- Armature winding of a two-pole DC motor: 90 V, 5 A, 1,750 rpm, 3.4 mWb a pole.
- Datum: the core's drive-end face; the core runs from 0 to 95 mm.
- Core: 18 epoxy-lined slots between teeth 4 mm wide, free from radius 21.5 to 37.5 mm under their wedges.
- Shaft sleeves: 24.5 mm outside, from -30 to 0 and from 95 to 125. Bare steel follows at -30; keep 3 mm from it.
- Commutator: 18 bars, with risers 48 mm across at 125.
- Magnets: inside radius 42 mm, reaching 8.5 mm past both core ends.
- The winding may reach 130 °C.

Voltage sets the turns. Eighteen coils of 23 turns make 828 conductors, and 828 x 3.4 mWb x 29.2 rev/s = 82 V. The other 8 V covers resistance and brushes. Wire of 1.06 mm carries 2.5 A in each of two paths, 2.8 A/mm², and fills about 40% of a slot.

The coils are lap wound in the core, one to each bar, with class F enamel and varnish. Baked, they form one solid body. The core's epoxy keeps them off the steel; it must cover the end faces too, where the end turns lie.

The slot part fills the room under the wedges. At the drive end the end turns stop at -27, which keeps 3 mm of sleeve bare before the steel. At the other end they run the full 30 mm to the risers and narrow to their 48 mm diameter. Outside they stay within 37 mm radius, 5 mm clear of the magnets, with a rounded shoulder. Inside they rest on the sleeves.

The part in FreeCAD (millimetres):

```python
"""Winding."""

import math
import FreeCAD as App
import Part
from FreeCAD import Vector

CORE_L = 95
SLOTS = 18
SLOT_IN = 21.5
SLOT_OUT = 38.5
TOOTH_W = 4
WEDGE_T = 1
END_TURNS = 30
CREEPAGE = 3
SLEEVE = (22.5, 24.5, END_TURNS)  # insulates the end turns from the shaft
RISER_D = 48


def outline(*corners):
    """A polygon; a third number rounds that corner."""
    points = [Vector(c[0], 0, c[1]) for c in corners]
    stops = []
    for i, (corner, p) in enumerate(zip(corners, points)):
        if len(corner) == 3:
            r = corner[2]
            back = (points[i - 1] - p).normalize()
            ahead = (points[(i + 1) % len(points)] - p).normalize()
            half = back.getAngle(ahead) / 2
            middle = (back + ahead).normalize()
            reach = r / math.tan(half)
            stops.append((p + back * reach, p + middle * (r / math.sin(half) - r), p + ahead * reach))
        else:
            stops.append((p,))
    edges = []
    for last, stop in zip(stops[-1:] + stops, stops):
        edges.append(Part.LineSegment(last[-1], stop[0]).toShape())
        if len(stop) == 3:
            edges.append(Part.Arc(*stop).toShape())
    return Part.Face(Part.Wire(edges))


def turn(*corners):
    """Revolves a section of (radius, z) corners about z."""
    return outline(*corners).revolve(Vector(0, 0, 0), Vector(0, 0, 1), 360)


def slots(outer):
    """The armature's slots out to a radius, between teeth of even width."""
    half = math.pi / SLOTS
    points = [Vector(r, s * (r * math.tan(half) - TOOTH_W / 2 / math.cos(half)), 0) for r, s in ((SLOT_IN, -1), (outer, -1), (outer, 1), (SLOT_IN, 1))]
    slot = Part.Face(Part.makePolygon(points + points[:1]))
    return [slot.rotated(Vector(0, 0, 0), Vector(0, 0, 1), i * 360 / SLOTS) for i in range(SLOTS)]


# Lap wound, a coil to each bar, with class F enamel and varnish; drawn as one solid
inner, outer = SLEEVE[1] / 2, SLOT_OUT - WEDGE_T - 0.5
coils = [slot.extrude(Vector(0, 0, CORE_L)) for slot in slots(SLOT_OUT - WEDGE_T)]
ends = []
for z, way in ((0, CREEPAGE - END_TURNS), (CORE_L, END_TURNS)):
    ends.append(turn((inner, z), (outer, z), (outer, z + 0.6 * way, 10), (RISER_D / 2, z + way), (inner, z + way)))
winding = ends[0].multiFuse(coils + ends[1:]).removeSplitter()

result = winding
Part.show(result)
```
